After being dropped cork down, a shuttlecock must wait on a pair of rails until a finger pushes its cork forward between two throwing wheels. The tilt axis and the middle plane are the datum. The rails screw onto two lugs, 8 mm wide and centred 32.1 mm to each side, whose tops lie 29 mm above the axis; each has M4 threads 3 mm in front of the axis and 18 mm behind it. The cork is 26 mm across and 25 mm long, and the feathers widen from 21 to 66 mm over the next 63 mm. The waiting cork must hang within 24 mm above and below the axis. Wheel guards ahead reach 28 mm high. The shuttle must stay put with the seat tilted 18° down or 35° up. 1,600 rails a year.

The shuttle can hang by its feathers, so each rail is a flat plate on top of its lug with its inner edge as the seat. A slot 36 mm wide lets the cork fall through and catches the skirt 21 mm above the cork. With the rail's top at 31 mm, the cork hangs from 15 mm below the axis to 10 mm above it.

In front the slot narrows from 36 to 34 mm over 14 mm. To leave, the skirt must climb 2.8 mm, a ramp of 11°. With a little friction that should hold it at 18° down; this is to be tested. At the back the rails close to 24 mm, too narrow for the skirt to slide out when the seat tilts up.

The rail is laser-cut from 2 mm steel, with its edges broken for the feathers' sake, then powder coated. It has no bends or countersinks, so turned over it serves the other side.

CAD program (build123d, mm):

```python
"""Seat. The right rail; turned over, it is the left one. The shuttle hangs between them by its skirt, and its cork falls clear through the slot.

x = 0 is the middle plane and y = 0 the tilt axis, with the front toward -y; z = 0 is the middle of the sheet, 30 mm above the axis."""

from build123d import *

SHEET = 2
CLEAR = {3: 3.4, 4: 4.5, 5: 5.5, 6: 6.6, 8: 9, 10: 11}
LUG_X = 28.1
LUG_T = 8
LUG_SCREWS_Y = (-3, 18)
SEAT_SLOT, SEAT_FRONT, SEAT_BACK, SEAT_REAR, SEAT_GAP = 36, -50, 8, 30, 24
SEAT_NECK, SEAT_NECK_Y = 34, (-13, -27)  # the slot narrows, so the skirt must climb to leave
UP = (0, 0, 1)
RIGHT = (1, 0, 0)
BACK = (0, 1, 0)
UNDER = (Align.CENTER, Align.CENTER, Align.MAX)


def at(x, y, z, way=UP, across=None):
    """A place whose z points along way."""
    return Location(Plane((x, y, z), x_dir=across or (BACK if way[0] else RIGHT), z_dir=way))


def outline(*corners):
    """A face through the corners, each rounded by its third number."""
    with BuildSketch(mode=Mode.PRIVATE) as sketch:
        Polygon(*[c[:2] for c in corners], align=None)
        for corner in corners:
            if len(corner) > 2:
                fillet(sketch.vertices().sort_by_distance((*corner[:2], 0))[0], corner[2])
    return sketch.sketch


def drill(places, d, depth):
    with Locations(*places):
        Cylinder(d / 2, depth, align=UNDER, mode=Mode.SUBTRACT)


x, half, neck = LUG_X + LUG_T + 1, SEAT_SLOT / 2, SEAT_NECK / 2
with BuildPart() as rail:
    with BuildSketch():
        add(outline((SEAT_GAP / 2, SEAT_REAR, 2), (SEAT_GAP / 2, SEAT_BACK), (half, SEAT_BACK), (half, SEAT_NECK_Y[0]), (neck, SEAT_NECK_Y[1]), (neck, SEAT_FRONT, 2), (half + 8, SEAT_FRONT, 3), (x, -14, 6), (x, SEAT_REAR, 3)))
        with Locations((0, SEAT_BACK)):
            Circle(half, mode=Mode.SUBTRACT)
    extrude(amount=SHEET / 2, both=True)
    drill([at(LUG_X + LUG_T / 2, y, SHEET / 2) for y in LUG_SCREWS_Y], CLEAR[4], SHEET)

result = rail.part
```
